- Bridges the two side rails of a mobile robot and carries two of the four feet of its ball tower.
- Datum: the robot's middle plane, at the rails' top face.
- The rails are 25.4 mm wide and centred at ±250 mm. Each has a vertical 5.5 mm hole on its centreline, open right through to the underside.
- The tower's feet are 25.4 mm square, centred at ±145.7, and stand 25.4 mm above the datum.
- Upright gusset plates join the feet to this part. Their 5.1 mm holes are at ±145.7 and ±195.7, 12.7 above the datum. They lie on the front face at one station and on the rear face at the other.
- Nothing may stand out beyond ±262.7, where side plates are fitted.
- Load: a 20 kg tower on four feet, with jolts of 5 g: 245 N a foot.
- Two a year.

The feet stand 25.4 mm above the rails, which is the height of stock 1 inch square tube. I saw it to 525.4 mm, flush with the rails' outer faces, and drill it in a jig.

A foot loads it 104 mm inboard of the rail's centre: 245 N x 104 mm = 25 N m. With 3 mm walls the section modulus is 1,800 mm³, so the stress is 14 MPa. Strength would allow a thinner wall. The 3 mm is there for the long M5 bolts, which clamp down through tube and rail with no sleeve inside.

The gussets' rivet holes pass through both upright walls, although only one face is used at each station. The same piece then serves front and rear. 6061-T6 is the usual temper for this tube and drills cleanly.

The part in build123d (millimetres):

```python
"""Cross tube, along z from one end, with y up and x = y = 0 on its axis.

The rails' top face lies at y = -12.7, and the robot's middle plane at z = 262.7.
"""

from math import cos, radians, sin
from build123d import *

SIDES = (-1, 1)
INCH = 25.4
WALL = 3
SHEET = 3
RIVET_HOLE = 5.1
CLEAR = {4: 4.5, 5: 5.5, 6: 6.6}
BEARING_SEAT = 28.56
SMALL_SEAT = 22.21
SEATS, SEAT_LEAD = (BEARING_SEAT, SMALL_SEAT), 0.3
RAIL_X = 250
RAIL_OUT = RAIL_X + INCH / 2
TOWER_IN = 130
TOWER_OUT = TOWER_IN + SHEET
TOWER_POST_X = TOWER_OUT + INCH / 2
FOOT_RIVETS = [(0, -INCH / 2), (50, -INCH / 2), (0, 12), (0, 45)]  # from the middle of a tower post's foot


def seat_edges(piece):
    return [edge for edge in piece.edges().filter_by(GeomType.CIRCLE) if edge.is_closed and round(2 * edge.radius, 3) in SEATS]


width = INCH
depth = INCH
wall = WALL
length = 2 * RAIL_OUT
across = [(RIVET_HOLE, [(0, RAIL_OUT + side * (TOWER_POST_X + out)) for side in SIDES for out, up in FOOT_RIVETS if up < 0])]
through = [(CLEAR[5], [(0, RAIL_OUT + side * RAIL_X) for side in SIDES])]
mitres = None

over = 2 * depth if mitres else 0
with BuildPart() as tube:
    with BuildSketch(Plane.XY.offset(-over)):
        Rectangle(width, depth)
        Rectangle(width - 2 * wall, depth - 2 * wall, mode=Mode.SUBTRACT)
    extrude(amount=length + 2 * over)
    if mitres:
        for end, angle, keep in zip((0, length), mitres, (Keep.TOP, Keep.BOTTOM)):
            split(bisect_by=Plane((0, 0, end), z_dir=(0, -sin(radians(angle)), cos(radians(angle)))), keep=keep)
    for plane, holes in ((Plane.YZ, across), (Plane.XZ, through)):
        if holes:
            with BuildSketch(plane):
                for diameter, centres in holes:
                    with Locations(*centres):
                        Circle(diameter / 2)
            extrude(amount=max(width, depth), both=True, mode=Mode.SUBTRACT)
    if seats := [edge for edge in seat_edges(tube) if abs(edge.arc_center.X) > (width - wall) / 2]:
        chamfer(seats, SEAT_LEAD)

result = tube.part
```
